- Connects a 10 inch propeller to an outrunner motor and keeps it centred.
- Datum: the motor's flat top face, on the shaft's axis.
- Motor: four M2 threads, 3.2 mm deep, on an 11 mm circle. The 3 mm shaft stands 2 mm proud.
- Propeller: nylon hub 13.5 mm across and 8.5 mm high, with a 6 mm bore. Above it go a 2 mm washer and an M5 lock nut 6.2 to 6.8 mm high.
- Loads: 0.12 N m and 7.5 N of lift at 7,200 rpm; some propellers turn clockwise, some anticlockwise.
- Propellers are changed often.
- Four a year.

Everything here is round and must run true, so I turn it in one piece from 7075-T6, strong enough for an M5 stud that is tightened again and again. A 3.02 mm pilot, 2.5 mm deep, centres it on the shaft, and a 17 x 4 mm flange takes the four M2 screws. Their heads sit in 2.2 mm counterbores, so the propeller lies flat over them.

The seat is 5.95 mm in diameter for the 6 mm bore and 7 mm high. That is 1.5 mm less than the hub, so the nut clamps the propeller and not the shoulder. Friction carries the torque: 0.12 / (0.2 x 0.0049) = 120 N of clamping is enough. At the 3.9 mm thread relief, the weakest section, that is only 10 MPa.

At 21.5 mm overall the stud stands 0.2 to 0.8 mm out of the lock nut. The lock nut holds for either direction of turning, but only while its nylon grips. Every change of propeller wears the nylon, so put on a new nut as soon as the old one can be turned by the fingers with the stud right through the nylon; a worn one can let the propeller fly off.

The model, in OpenSCAD:

```openscad
// Propeller adapter.

$fn = 96;

eps = 0.01;

m2_clear = 2.4;
flange_d = 17;
flange_h = 4;
adapter_pcd = 11;
adapter_cbore = [4.2, 2.2];  // diameter, depth
seat_d = 5.95;  // for a propeller bore of 6
seat_h = 7;
relief_d = 3.9;
relief_w = 1.6;
stud_d = 5;
adapter_h = 21.5;
pilot_d = 3.02;
pilot_depth = 2.5;
stud_chamfer = 0.6;
edge_chamfer = 0.3;

shoulder = flange_h + seat_h;

module profile() {
    polygon([
        [0, 0],
        [flange_d / 2 - edge_chamfer, 0],
        [flange_d / 2, edge_chamfer],
        [flange_d / 2, flange_h - edge_chamfer],
        [flange_d / 2 - edge_chamfer, flange_h],
        [seat_d / 2, flange_h],
        [seat_d / 2, shoulder - edge_chamfer],
        [seat_d / 2 - edge_chamfer, shoulder],
        [relief_d / 2, shoulder],
        [relief_d / 2, shoulder + relief_w],
        [stud_d / 2, shoulder + relief_w],
        [stud_d / 2, adapter_h - stud_chamfer],
        [stud_d / 2 - stud_chamfer, adapter_h],
        [0, adapter_h]
    ]);
}

module screw_hole() {
    translate([0, 0, -eps])
        cylinder(d = m2_clear, h = flange_h + 2 * eps);
    translate([0, 0, flange_h - adapter_cbore[1]])
        cylinder(d = adapter_cbore[0], h = adapter_cbore[1] + eps);
}

module adapter() {
    difference() {
        rotate_extrude() profile();
        translate([0, 0, -eps])
            cylinder(d = pilot_d, h = pilot_depth + eps);
        for (a = [45 : 90 : 315])
            rotate([0, 0, a])
                translate([adapter_pcd / 2, 0, 0])
                    screw_hole();
    }
}

adapter();
```
